Each arm of a toy robot hangs on a hub that the walking drive rocks 12° each way, about once a second. The child can also turn the arm on the hub by hand, against an O-ring. Two wires pass through and twist by up to 90°.

Distances run outward from the robot's middle, on the shoulder axis:

- Gear case wall at 9.0.
- Drive link: 2.2 thick, from 9.3 to 11.5, with an eye of 3.45, 14 ahead of the axis.
- Torso bearings: 12.3 holes at 14.7 to 15.9 and 25.8 to 27.0. Both are split front and back.
- Arm pod: its inner wall ends at 35.8, with a 12.3 hole. A 12.4 bore at 42.5 to 44.7 presses on the O-ring (10 x 1.5).

The arm is laid in the torso's rear half, pushed 2.6 inward onto the link, and then the front half goes on. It must withstand a 90 N pull outward. 200,000 a year.

Everything here rubs on ABS or on another moulding, so the hub is acetal. It parts through its axis, and one slide forms the bore.

The tube is 12 across and 33.7 long. Its bore opens from 7.2 to 8, which gives the wires room to twist. A lever 2.3 thick carries a 3.2 stud, 14 ahead of the axis, for the link.

A flange 16 across, at 36 to 38.6, holds the pod. At the inner end a collar of 8.4 radius bears on the torso's bulkhead. It exists only on the front side. A full collar would foul the rear bearing as the arm is laid in; this one is locked when the front half closes. A 90 N pull on its 40 mm² or so gives about 2.3 N/mm².

The groove for the O-ring is 10 across at 43.6. The pod's bore squeezes the ring by 0.3 a side, and that friction holds the aim.

The part in build123d (millimetres):

```python
"""Shoulder hub. Drawn along x; it parts through its axis, and a slide forms the bore."""

import math
from build123d import *

RIB_DRAFT = 0.7
BULKHEAD_X = 15.3
HUB_R, HUB_BORE_R, HUB_X, HUB_FLANGE_X, HUB_FLANGE_R = 6, 3.6, (11.7, 45.4), (36, 38.6), 8
HUB_LEVER_W, HUB_COLLAR_R, HUB_COLLAR_Y = 8.4, 8.4, -2.4
HUB_RING, HUB_RING_X = 10, 43.6  # O-ring that holds the aim
CASE_OUT = 9
HUB_ARM = 14
LINK_STUD_D = 3.2
SIDE = Location(Plane.YZ)


def tan(degrees):
    return math.tan(math.radians(degrees))


def oblong(a0, a1, b0, b1, radius=0):
    return [(a0, b0, radius), (a1, b0, radius), (a1, b1, radius), (a0, b1, radius)]


def outline(corners, grow=0.0, z=0.0):
    """The wire through corners at height z, moved outward by grow."""
    spots = [Vector(c[0], c[1], z) for c in corners]
    turn = math.copysign(1, sum(a.X * b.Y - a.Y * b.X for a, b in zip(spots, spots[1:] + spots[:1])))
    runs = []
    for k, corner in enumerate(corners):
        a, b = (spots[k] - spots[k - 1]).normalized(), (spots[(k + 1) % len(spots)] - spots[k]).normalized()
        tip = spots[k] + (a + b).cross(Vector(0, 0, turn)) * (grow / (1 + a.dot(b)))
        if len(corner) < 3 or not corner[2]:
            runs.append([tip])
            continue
        radius, half = max(corner[2] + grow * math.copysign(1, turn * a.cross(b).Z), 0.1), math.acos(a.dot(b)) / 2
        runs.append([tip - a * (radius * math.tan(half)),
                     tip + (b - a).normalized() * (radius / math.cos(half) - radius), tip + b * (radius * math.tan(half))])
    edges = []
    for run, after in zip(runs, runs[1:] + runs[:1]):
        if len(run) > 1:
            edges.append(Edge.make_three_point_arc(*run))
        edges.append(Edge.make_line(run[-1], after[0]))
    return Wire(edges)


def prism(corners, z0, z1, draft=RIB_DRAFT, grow=0.0):
    """The outline drawn from z0 to z1, narrowing by draft on the way."""
    if not draft:
        return Solid.extrude(Face(outline(corners, grow, z0)), (0, 0, z1 - z0))
    rims = [outline(corners, grow, z0), outline(corners, grow - abs(z1 - z0) * tan(draft), z1)]
    if any(any(corner[2:]) for corner in corners):
        return Solid.make_loft(rims, ruled=True)
    flats = [Wire.make_polygon([a @ 0, a @ 1, b @ 1, b @ 0]) for a, b in zip(*(rim.edges() for rim in rims))]
    return Solid(Shell([Face(wire) for wire in (*rims, *flats)]))


def rod(d, z0, z1, at=(0, 0), draft=0.0):
    """A pin of diameter d at z0, narrowing by draft toward z1."""
    plane, long = Plane((*at, z0), x_dir=(0.8, 0.6, 0), z_dir=(0, 0, z1 - z0)), abs(z1 - z0)
    return Solid.make_cone(d / 2, d / 2 - long * tan(draft), long, plane) if draft else Solid.make_cylinder(d / 2, long, plane)


def turned(profile, axis, side=0, past=0.0):
    """A profile of (along, radius) turned about "X", "Y" or "Z": all round, or the half on that side, carried past the parting."""
    face = Face(Wire.make_polygon([{"X": (s, r, 0), "Y": (-r, s, 0), "Z": (r, 0, s)}[axis] for s, r in profile]))
    line = getattr(Axis, axis)
    if not side:
        return Solid.revolve(face if axis == "Z" else face.rotate(line, 90), 360, line)
    return Solid.revolve(face.rotate(line, -90 * side), 360, line) - rod(900, -side * past, -side * 200)


def within(solid, room):
    return Compound((solid & room).solids())


def hub_bore(grow=0.0, past=1.0):
    """The wires' way."""
    (x0, x1), r = HUB_X, HUB_BORE_R + grow
    return turned([(x0 - 0.5, 0), (x0 - 0.5, r), (x1 + past, r + (x1 + past - x0) * tan(RIB_DRAFT)), (x1 + past, 0)], "X")


(x0, x1), (f0, f1), groove = HUB_X, HUB_FLANGE_X, HUB_RING / 2
with BuildPart() as hub:
    add(turned([(x0, 0), (x0 + 0.15, HUB_R), (f0 - 0.1, HUB_R), (f0, HUB_FLANGE_R), (f1 - 0.1, HUB_FLANGE_R), (f1, HUB_R),
                (HUB_RING_X - 0.95, HUB_R), (HUB_RING_X - 0.85, groove), (HUB_RING_X + 0.85, groove),
                (HUB_RING_X + 0.95, HUB_R), (x1 - 0.3, HUB_R), (x1, HUB_R - 0.3), (x1 + 0.15, 0)], "X"))
    collar = turned([(x0 + 0.2, HUB_R - 1), (x0 + 0.3, HUB_COLLAR_R), (BULKHEAD_X - 0.95, HUB_COLLAR_R), (BULKHEAD_X - 0.8, HUB_R - 1)], "X")
    add(within(collar, prism(oblong(0, x1, -HUB_ARM, HUB_COLLAR_Y), -10, 10, 0)))  # only in front: the chest's bulkhead locks it in last
    add(prism(oblong(-HUB_ARM - 2.9, -HUB_BORE_R - 0.4, -HUB_LEVER_W / 2, HUB_LEVER_W / 2, 2.5), x0 + 0.1, x0 + 2.4, 0).moved(SIDE))  # lever
    add(turned([(CASE_OUT + 0.4, 0), (CASE_OUT + 0.4, 1.3), (CASE_OUT + 0.7, LINK_STUD_D / 2), (x0 + 1, LINK_STUD_D / 2), (x0 + 1, 0)],
               "X").moved(Pos(0, -HUB_ARM)))  # pin for the arm link
    add(hub_bore(), mode=Mode.SUBTRACT)

result = hub.part
```
